An upright ball screw lifts a mast, and this housing carries the bearings at the screw's foot on a 10 mm plate with a 44 mm bore, into which the reducer's pilot enters 3 mm from below. It takes two angular contact bearings of 35 mm outside diameter, 22 mm high together, whose lock nut, 24 mm across and 5 mm high, sits right under them; the reducer has four M5 threads on a 58 mm circle, to be reached from above through plate and housing. A ring 3 mm thick, with the same four holes, lies on the housing under the heads of those screws and keeps the bearings from lifting out. The bearings press down with 1,010 N, or 4,100 N if the lift stalls, moving screw heads come down to 36 mm above the plate and may overrun by 4 mm, and the yearly need is 150.

Everything here is round and has to share one axis, so the housing is turned. C45 expands with the bearing rings, which keeps the 35 mm seat's fit as the drive warms up.

The seat is 22 mm deep, so the bearings end flush with the top, 23 mm above the plate. They stand on a shoulder 3 mm wide. Stalled, it bears 4,100 / (π/4 x (35² - 29²)) = 14 MPa. The 29 mm throat below gives the lock nut 2.4 mm all round.

A spigot of 43.96 mm centres the housing in the plate. It goes 6 mm deep and leaves 4 for the reducer's pilot, so one bore lines up both. Four 5.5 mm holes let long screws clamp ring, housing and plate to the reducer. Their 5 mm heads end 23 + 3 + 5 = 31 mm above the plate, 1 mm short of the moving ones at full overrun. The outside is 72 mm, which leaves 4 mm of metal beyond those holes.

The part in FreeCAD (millimetres):

```python
"""Bearing housing."""

from math import cos, pi
import FreeCAD as App
import Part
from FreeCAD import Vector

Z = Vector(0, 0, 1)
SIDES = (-1, 1)
CLEAR = {3: 3.4, 4: 4.5, 5: 5.5, 6: 6.6, 8: 9, 10: 11}
BASE_Z, BASE_T = 30, 5
FLOOR = BASE_Z + BASE_T
SCREW_BEARING = (15, 26, 35, 11)  # a matched pair of 7202, back to back: the lock nut gives them their preload, and the mast's weight keeps them on the housing's shoulder
POST_L = 63
PLATE_Z = FLOOR + POST_L
PLATE_T = 10
PLATE_TOP = PLATE_Z + PLATE_T
HOUSING_D = 72
HOUSING_H = 23
SPIGOT = (44, 6)
HOUSING_PCD = 58
THROAT = 29
BEARING_Z = PLATE_TOP + HOUSING_H - 2 * SCREW_BEARING[3]


def grid(w, h, x=0, y=0):
    return [Vector(x + i * w / 2, y + k * h / 2, 0) for i in SIDES for k in SIDES]


def on_circle(d):
    """Four holes on the diagonals of a pitch circle."""
    return grid(d * cos(pi / 4), d * cos(pi / 4))


def holes(shape, d, spots, way, depth):
    return shape.cut([Part.makeCylinder(d / 2, depth, spot, way) for spot in spots])


def turned(points):
    """The half section of a round piece, from (diameter, height) pairs."""
    corners = [Vector(d / 2, 0, z) for d, z in points]
    return Part.Face(Part.makePolygon(corners + corners[:1]))


HOUSING_PROFILE = [(SPIGOT[0] - 1.04, -SPIGOT[1]), (SPIGOT[0] - 0.04, 0.5 - SPIGOT[1]), (SPIGOT[0] - 0.04, 0), (HOUSING_D - 1, 0), (HOUSING_D, 0.5), (HOUSING_D, HOUSING_H - 0.5), (HOUSING_D - 1, HOUSING_H)]
HOUSING_SEAT = [(SCREW_BEARING[2] + 1, HOUSING_H), (SCREW_BEARING[2], HOUSING_H - 0.5), (SCREW_BEARING[2], BEARING_Z - PLATE_TOP), (THROAT, BEARING_Z - PLATE_TOP), (THROAT, -SPIGOT[1])]

p = turned(HOUSING_PROFILE + HOUSING_SEAT).revolve(Vector(0, 0, 0), Z, 360)
p = holes(p, CLEAR[5], on_circle(HOUSING_PCD), Z, HOUSING_H)

result = p
Part.show(result)
```
